The top chamber of an upright water pump collects the delivery and holds the shaft seal, under a stool that carries the motor. Heights run from its lower joint face, angles anticlockwise from above.

- Last stage below: 106 mm bore, with a 106 × 2 O-ring in its top face. A guide inside ends at −4.2 mm.
- Stool: rests at 44 mm and centres by a 50 mm bore. Four tie rods at radius 67 mm, at 30, 120, 210 and 300°, clamp it down.
- Seal: a fixed seat in a rubber cup, 28 mm across and 7 mm high, running face downward at 30 mm. The face must be under water once the pump has filled. Shaft: 16 mm.
- Delivery: a 22 mm stainless weld tail, 10 mm long, entering at radius 70 mm, 270°, height 27 mm.
- Air vent: G1/8 plug at 0°.
- 6 bar; tap water, deionised water or 15% glycol.
- 2,000 a year.

A seal that runs in trapped air burns, so the seat's height comes first. Air can leave by the delivery bore, whose crown is at 37 mm. The seat therefore hangs from the ceiling in a 36 mm boss, with its face at 30 mm, 7 mm under that crown. Flush with the ceiling, at 39 mm, it would sit in the air that stays behind.

Investment casting in 304 makes chamber, seat boss and both side bosses in one piece, and the steel welds to the delivery tail. The joint, seal pocket and pilot are turned.

Below, a 105.9 mm spigot centres the head in the last stage and ends 0.2 mm above the guide, keeping it in place. On top, a 49.94 mm pilot centres the stool.

At 6 bar the 4.5 mm side wall carries 0.6 × 100 / 9 = 6.7 MPa. The 5 mm roof, taken as a clamped plate without the stool's support, carries 0.75 × 0.6 × 50² / 5² = 45 MPa, about a quarter of yield.

CAD program (CadQuery, mm):

```python
"""Pump head."""

import cadquery as cq

G1_8 = 9.728
WATER = (22, 1, 44)
BRAZE_GAP = 0.1
STAGE_D = 120
STAGE_H = 24
STAGES = 4
REGISTER_D = 106
HEAD_BORE = 100
HEAD_D = 109
SPIGOT = 4
CASING_H = 52
HEAD_H = 44
HEAD_ROOF = 5
HEAD_FOOT = CASING_H + STAGES * STAGE_H
STOOL_FOOT = HEAD_FOOT + HEAD_H
STOOL_PILOT = 50
SEAT_D = 28
SEAT_H = 7
SEAL_Z = STOOL_FOOT - 14
BOSS_R = 70
OUTLET_RISE = 27
TAIL_SOCKET = 10

PUMP_OUTLET = cq.Workplane("XZ", origin=(0, -BOSS_R, OUTLET_RISE))
PUMP_VENT = cq.Workplane("YZ", origin=(62, 0, HEAD_H - 11))


def pump_head_body():
    """Delivery chamber with the seal's seat, the stool's pilot and bosses for the delivery pipe and the air vent."""
    # The seat hangs from the ceiling: the seal's faces lie 7 under the crown of the delivery bore, by which the air leaves as the pump fills
    inner, outer, pilot = HEAD_BORE / 2, HEAD_D / 2, STOOL_PILOT / 2 - 0.03
    ceiling, seat, faces = HEAD_H - HEAD_ROOF, SEAT_D / 2, SEAL_Z - HEAD_FOOT
    r = REGISTER_D / 2 - 0.05
    chamber = (
        cq.Workplane("XZ")
        .moveTo(inner, -SPIGOT)
        # the spigot centres the head in the ring below
        .lineTo(r - 0.5, -SPIGOT)
        .lineTo(r, 0.5 - SPIGOT)
        .lineTo(r, 0)
        .lineTo(STAGE_D / 2, 0)
        .lineTo(STAGE_D / 2, 7)
        .lineTo(outer + 2, 7)
        .tangentArcPoint((outer, 9), relative=False)
        .lineTo(outer, HEAD_H)
        # pilot for the stool
        .lineTo(pilot, HEAD_H)
        .lineTo(pilot, HEAD_H + 3.5)
        .lineTo(pilot - 0.5, HEAD_H + 4)
        .lineTo(10, HEAD_H + 4)
        # seat of the seal
        .lineTo(10, faces + SEAT_H)
        .lineTo(seat, faces + SEAT_H)
        .lineTo(seat, faces + 1.5)
        .lineTo(seat + 0.5, faces)
        .lineTo(seat + 4, faces)
        .lineTo(seat + 4, ceiling - 2)
        .tangentArcPoint((seat + 6, ceiling), relative=False)
        .lineTo(inner - 1, ceiling)
        .tangentArcPoint((inner, ceiling - 1), relative=False)
        .close()
        .revolve(360, (0, 0, 0), (0, 1, 0))
    )
    # The bosses start within the wall and grow out of it with a fillet
    return (
        chamber
        .union(PUMP_OUTLET.circle(30 / 2).extrude(-19))
        .union(PUMP_VENT.circle(18 / 2).extrude(-11))
        .edges("not(%LINE or %CIRCLE)")
        .fillet(0.8)
    )


result = (
    pump_head_body()
    .cut(PUMP_OUTLET.circle((WATER[0] + BRAZE_GAP) / 2).extrude(-TAIL_SOCKET))
    .cut(PUMP_OUTLET.circle((WATER[0] - 2 * WATER[1]) / 2).extrude(-25))
    .cut(PUMP_VENT.circle(G1_8 / 2).extrude(-15))
)
```
